- Closes a vehicle's base and carries the cabinet and robot arm on it: 86 kg, and 115 N m from the arm, so up to 450 N on one of the cabinet's four posts.
- Datum: vehicle middle, front toward -x. Outline within 800 x 570, corner radius 70.
- Below: wall flanges, |y| = 160 to 202, with M8 nuts at x = -330, -200, 60, 280, y = ±188; cover tabs with M4 nuts at (±386, ±120).
- Above: a flat cabinet floor, held by M6 screws from above at x = ±225 and ±320, y = ±235. M8 screw heads, 14 mm across, hang under it at (±273, ±263.5), where the posts stand.
- Units and cables pass through 90 x 260 at x = -55.
- A driver must reach screws below at (-262, ±30), (-300, ±148), (-210, 0), (-160, 0), and x = -267 and -163 with y = ±67 and ±137.
- Indoors. 100 a year.

Everything here is a flat pattern of holes, so it's one laser cut plate. I take aluminium 5052, 8 mm thick. It weighs 7.6 kg; the same plate in steel would weigh 22.

The thickness serves the screws. M8 heads sink 4.5 mm into it, so the cabinet sits flat on top, and the M6 threads get 8 mm. The posts press down 62 mm outside the wall flanges. With 450 N on one, a strip 100 mm wide sees 450 x 62 / 1,070 = 26 MPa, which is little.

The outline stays 2 mm inside the vehicle's. Holes of 17 mm clear the hanging screw heads, and fourteen of 11 mm let a driver through to the units below. The hatch is 90 x 260 with corners of radius 15. A second window, 260 mm square, saves another 1.4 kg. The plate is brushed and powder coated.

The model, in FreeCAD:

```python
"""Top plate."""

import FreeCAD as App
import Part
from FreeCAD import Vector

LENGTH, WIDTH, CORNER = 800, 570, 70
SKIN = 1.5  # sheet of all covers and panels
BASE_TOP = 287
CABINET_FOOT = 295
WALL_Y = 160
WALL_SCREW_X, WALL_SCREW_Y = (-330, -200, 60, 280), 188
SILL_LUG = 24
SILL_SCREW_X = -300
SCANNER_X = -335
SCANNER_BODY = (106, 106, 76)
BRACKET_SCREW_Y = 30
BRACKET_FOOT = 20
TOP_PLATE = CABINET_FOOT - BASE_TOP
HATCH_X, HATCH = -55, (90, 260)  # cable way from base to cabinet; the rail's units lift out here
AMPLIFIER_PLATE_SCREWS, DRIVER_HOLE = [(-210, 0), (-160, 0)], 11
CABINET_SCREWS = [(x, y) for x in (-320, -225, 225, 320) for y in (-235, 235)]
PROFILE = 40
POST_X, POST_Y = 273, WIDTH / 2 - SKIN - PROFILE / 2
UNITS = {
    "Computer": {"size": (90, 100), "at": (-215, -102)},
    "Safety controller": {"size": (90, 100), "at": (-215, 102)},
}
EAR = 14
CLEAR = {2: 2.4, 3: 3.4, 4: 4.5, 5: 5.5, 6: 6.6, 8: 9, 10: 11}
SUNK_HEAD = 2.24
SIDES = (-1, 1)


def corners(wide, deep, x=0, y=0):
    return [(x + i * wide / 2, y + k * deep / 2) for i in SIDES for k in SIDES]


def rounded_box(wide, high, radius, x, y, low, thick):
    """Box with rounded upright edges, centred on x and y."""
    box = Part.makeBox(wide, high, thick, Vector(x - wide / 2, y - high / 2, low))
    return box.makeFillet(radius, [e for e in box.Edges if e.BoundBox.ZLength > thick / 2])


def pierce(spots, d):
    """Cutters for plain holes through the plate."""
    return [Part.makeCylinder(d / 2, TOP_PLATE + 2, Vector(x, y, BASE_TOP - 1)) for x, y in spots]


def window(x, y, wide, high, radius):
    return rounded_box(wide, high, radius, x, y, BASE_TOP - 1, TOP_PLATE + 2)


def sink(spots, d):
    """Cutters for the 90 degree countersinks in the plate's upper face."""
    r = SUNK_HEAD * d / 2
    return [Part.makeCone(0, r, r, Vector(x, y, CABINET_FOOT - r)) for x, y in spots]


def hem_screws(end):
    """Screws in the upper tabs of the front (-1) or rear (1) cover."""
    return [(end * (LENGTH / 2 - 14), s * 120) for s in SIDES]


def unit_screws(*names):
    spots = []
    for name in names:
        long, wide = UNITS[name]["size"]
        spots += corners(long + EAR, 0.7 * wide, *UNITS[name]["at"])
    return spots


SILL_SCREWS = [(SILL_SCREW_X, s * (WALL_Y - SILL_LUG / 2)) for s in SIDES]
BRACKET_X = SCANNER_X + SCANNER_BODY[0] / 2
BRACKET_SCREWS = [(BRACKET_X + BRACKET_FOOT, s * BRACKET_SCREW_Y) for s in SIDES]
WALL_SCREWS = [(x, s * WALL_SCREW_Y) for x in WALL_SCREW_X for s in SIDES]
POSTS = corners(2 * POST_X, 2 * POST_Y)
SERVICE_SCREWS = BRACKET_SCREWS + SILL_SCREWS + AMPLIFIER_PLATE_SCREWS + unit_screws("Computer", "Safety controller")
HEM_SCREWS = hem_screws(-1) + hem_screws(1)

plate = rounded_box(LENGTH - 4, WIDTH - 4, CORNER - 2, 0, 0, BASE_TOP, TOP_PLATE)
plate = plate.cut([window(HATCH_X, 0, *HATCH, 15), window(170, 0, 260, 260, 30)])
holes = pierce(POSTS, 17)  # room for the heads of the posts' screws
holes += pierce(SERVICE_SCREWS, DRIVER_HOLE)
holes += pierce(WALL_SCREWS, CLEAR[8]) + pierce(HEM_SCREWS, CLEAR[4])
holes += pierce(CABINET_SCREWS, 6)
plate = plate.cut(holes)
plate = plate.cut(sink(WALL_SCREWS, 8) + sink(HEM_SCREWS, 4))

result = plate
Part.show(result)
```
